- Sealed hull of a sewer crawler, 150 a year; 5 m of water.
- Datum: floor under the front axle; x back, z up. Stay above z 20.
- Flanks, y ±43: covers, 16 M3 each (z 30, 70; x −22, 247, and 18.75 to 206.25 by 37.5); M5 peg at x 78, z 79.
- Behind each cover: seven gears, 40 across, y 37 to 44, x 0 to 225, z 50. End gears: axles in 28 × 8 bearings, y 29 to 37. Others: 6 mm pins.
- Top, z 86: lid, M4 at y ±38.2 (x 51, 67, 126, 199, 252) and ±35.5 (x −22, 8).
- Inside: two 32 mm motors, y ±16.2, z 50; mount on M4 at x 10, 26.5, 39. Converter on M3, x 165 ±13.1, y ±23.6. Earth lug on M4, x 208, y −13; brake resistor on M3, x 196, y 19.
- Nose, x −35: bumper, M3 at y ±18.5, z 51.
- Tail, x 258: gearbox with its own sealing cord, M5 at y ±34, z 40 and 60; 4 mm dowels at z 50; 22 mm motor enters at y 7, z 51, wires at y −8.5, z 61.5 and y −11.5, z 69.5. Cable pulls 4.4 kN here, 22° upward from a hinge at x 353, z 97.

The hull has to hold gears, bearings and motors in line and stay tight on four faces. I mill it from one block of 6061. At 150 a year a casting would still need all those faces cut.

The motor bay is 65 mm wide, which leaves 0.3 mm beside each motor. Towards the axles it narrows to 56 mm, so the wall there is 9 mm thick and takes an 8 mm bearing, with 0.2 mm of end float before a 0.8 mm lip. Between bay and gears 4.5 mm of wall remains, and the idler pins are pressed through it.

The floor is 9 mm thick because the M4 core holes go 7.8 mm deep; flat-bottomed, they leave 1.2 mm against the water. The bay's corners have a 7 mm radius, so a stout cutter can reach 53 mm down. Cord grooves, 2 wide and 1.15 deep, run round the bay and both gear pockets. The tail's M5 threads stand outboard of the bay, so they stay blind.

The part in CadQuery (millimetres):

```python
"""Body."""

import math

import cadquery as cq

SIDES = (-1, 1)  # left, right
PITCH = {1.6: 0.35, 2: 0.4, 2.5: 0.45, 3: 0.5, 4: 0.7, 5: 0.8, 6: 1}
GROOVE = {1: (1.5, 0.75), 1.5: (2, 1.15)}  # width and depth for each size of sealing cord
LEAD = 0.4
PRESS = 0.02
FLOAT = 0.2
WHEEL_D = 100
WHEELBASE = 225
AXLE_Z = WHEEL_D / 2
MID = WHEELBASE / 2
NOSE, TAIL, BODY_Y, BELLY, BODY_TOP, RAMP = -35, 258, 43, 24, 86, 10
FLOOR, BAY_Y, BAY_END_Y, BAY_FRONT, BAY_REAR, BAY_CORNER = 33, 32.5, 28, -24, 250, 7  # motor bay
NOSE_SCREWS = [(s * 18.5, 51) for s in SIDES]
SPUR_M = 1.25
SPUR_Z = 30
TRAIN_R = 21
TRAIN_Y = 37
SPUR_STEP = SPUR_M * SPUR_Z
TRAIN = [i * SPUR_STEP - MID for i in range(7)]
INNER_BEARING = TRAIN_Y - 8
COVER_SCREWS = [(x, y) for x in (-134.5, *(t + SPUR_STEP / 2 for t in TRAIN[:-1]), 134.5) for y in (-20, 20)]
PEG = (34.5, 29)
PEG_THREAD = 5.5
FOOT_SCREWS = (10, 26.5, 39)
CONVERTER_X = 165
CONVERTER_SCREWS = [(s * 13.1, t * 23.6) for s in SIDES for t in SIDES]
EARTH, CONVERTER_THREAD = (208, -13), 4
RESISTOR_SCREW = (196, 19)
RESISTOR_THREAD = 5
LID_SCREWS = [(x, s * 38.2) for x in (51, 67, 126, 199, 252) for s in SIDES]
APRON_SCREWS = [(x, s * 35.5) for x in (-22, 8) for s in SIDES]
GEARBOX_SCREWS = [(s * 34, z) for s in SIDES for z in (40, 60)]
GEARBOX_DOWELS = [(s * 34, 50) for s in SIDES]


def flank(side, x=MID, y=BODY_Y, z=AXLE_Z):
    """A plane on one side of the crawler: z outward, y up."""
    return cq.Plane((x, side * y, z), (-side, 0, 0), (0, side, 0))


def drill(body, plane, points, d, depth, lead=0.0):
    """Holes down from a plane, with a 45 degree lead-in."""
    body = body.cut(cq.Workplane(plane).pushPoints(points).circle(d / 2).extrude(-depth))
    if lead:
        cone = cq.Solid.makeCone(d / 2 + lead, d / 2, lead, cq.Vector(0, 0, 0), cq.Vector(0, 0, -1))
        body = body.cut(cq.Workplane(plane).pushPoints(points).eachpoint(lambda loc: cone.moved(loc), True))
    return body


def tap_depths(d, screw_depth):
    """How deep the thread and its core hole go, for a screw that goes in so deep."""
    depth = round(screw_depth + 1.6 * PITCH[d], 1)
    return depth, round(depth + 1.7 * PITCH[d], 1)


def tap(body, plane, points, d, screw_depth):
    """Blind threads."""
    for size, depth in zip((d, d - PITCH[d]), tap_depths(d, screw_depth)):
        body = drill(body, plane, points, size, depth)
    return body


def pocket(body, wires, plane, depth):
    """Sinks a flat shape into a plane."""
    shape = cq.Workplane(plane).newObject([w.moved(plane.location) for w in wires]).toPending()
    return body.cut(shape.extrude(-depth))


def groove(body, rim, plane, cord):
    """The groove for a sealing cord along a rim, sunk into a plane."""
    width, depth = GROOVE[cord]
    return pocket(body, [*rim.offset2D(width / 2), *rim.offset2D(-width / 2)], plane, depth)


def train_outline(r=TRAIN_R, waist=6):
    """A row of circles, with the waists between them rounded."""
    half = SPUR_STEP / 2
    rise = math.sqrt((r + waist) ** 2 - half**2)  # height of the waist arcs' centres
    x, y = half * r / (r + waist), rise * r / (r + waist)  # where the arcs meet
    path = cq.Workplane("XY").moveTo(TRAIN[0] + x, y)
    for s, centres in ((1, TRAIN), (-1, TRAIN[::-1])):
        for c in centres[1:]:
            path = path.threePointArc((c - s * half, s * (rise - waist)), (c - s * x, s * y))
            if c == centres[-1]:
                path = path.threePointArc((c + s * r, 0), (c - s * x, -s * y))
            else:
                path = path.threePointArc((c, s * r), (c + s * x, s * y))
    return path.close().val()


def train_seal():
    return train_outline(TRAIN_R + 2.2, 3.8)


def bay_outline(grow=0.0):
    half = [
        (BAY_FRONT - grow, BAY_END_Y + grow),
        (16, BAY_END_Y + grow),
        (27, BAY_Y + grow),
        (WHEELBASE - 27, BAY_Y + grow),
        (WHEELBASE - 16, BAY_END_Y + grow),
        (BAY_REAR + grow, BAY_END_Y + grow),
    ]
    corners = [(x, -y) for x, y in half] + half[::-1]
    return (
        cq.Sketch()
        .polygon([*corners, corners[0]])
        .vertices("not(<X or >X)")
        .fillet(7)
        .reset()
        .vertices("<X or >X")
        .fillet(BAY_CORNER + grow)
        .reset()
        .wires()
        .val()
    )


def bay_seal():
    return bay_outline(1.9)


def make_body():
    """The pressure-tight tub: motor bay from above, a gear train in each flank."""
    top = cq.Plane((0, 0, BODY_TOP), (1, 0, 0), (0, 0, 1))
    floor = cq.Plane((0, 0, FLOOR), (1, 0, 0), (0, 0, 1))
    nose = cq.Plane((NOSE, 0, 0), (0, -1, 0), (-1, 0, 0))
    tail = cq.Plane((TAIL, 0, 0), (0, 1, 0), (1, 0, 0))

    body = (
        cq.Workplane("XZ")
        .polyline([(NOSE, BELLY + RAMP), (NOSE + RAMP, BELLY), (TAIL, BELLY), (TAIL, BODY_TOP), (NOSE, BODY_TOP)])
        .close()
        .extrude(BODY_Y, both=True)
        .edges("|Z")
        .edges("<X")
        .chamfer(2)
    )
    body = pocket(body, [bay_outline()], top, BODY_TOP - FLOOR)
    body = groove(body, bay_seal(), top, 1.5)
    body = tap(body, top, LID_SCREWS + APRON_SCREWS, 4, 8)
    body = tap(body, floor, [(x, 0) for x in FOOT_SCREWS], 4, 5.5)  # the M4 cores in the floor are flat-bottomed: the belly under them is a pressure wall
    body = tap(body, nose, NOSE_SCREWS, 3, 6)  # for a bumper
    body = drill(body, nose, NOSE_SCREWS, 3, 2, lead=1.86)
    body = tap(body, floor, [EARTH], 4, 5.2)  # its seat is left bare of anodising
    body = tap(body, floor, [(CONVERTER_X + x, y) for x, y in CONVERTER_SCREWS], 3, CONVERTER_THREAD)
    body = tap(body, floor, [RESISTOR_SCREW], 3, RESISTOR_THREAD)
    for s in SIDES:
        body = pocket(body, [train_outline()], flank(s), BODY_Y - TRAIN_Y)
        body = groove(body, train_seal(), flank(s), 1.5)
        axles = [(x, 0) for x in (-MID, MID)]
        train_floor = flank(s, y=TRAIN_Y)
        body = drill(body, train_floor, axles, 28, TRAIN_Y - INNER_BEARING + FLOAT, LEAD)
        body = drill(body, train_floor, axles, 24, 12)
        body = drill(body, train_floor, [(x, 0) for x in TRAIN[1:-1]], 6 - PRESS, 6, LEAD)
        body = tap(body, flank(s), [(s * PEG[0], PEG[1])], 5, PEG_THREAD)
        body = tap(body, flank(s), COVER_SCREWS, 3, 6)
    # for the lift motor and the tether's wires
    body = body.cut(
        cq.Workplane("YZ", origin=(BAY_REAR - 4, 0, 0))
        .center((-17.5 + 25.5) / 2, (35 + 72.5) / 2)
        .rect(25.5 + 17.5, 72.5 - 35)
        .extrude(TAIL - BAY_REAR + 4)
        .edges("|X")
        .fillet(6)
    )
    body = tap(body, tail, GEARBOX_SCREWS, 5, 8)
    body = drill(body, tail, GEARBOX_DOWELS, 4 - PRESS, 7, LEAD)
    return body


result = make_body()
```
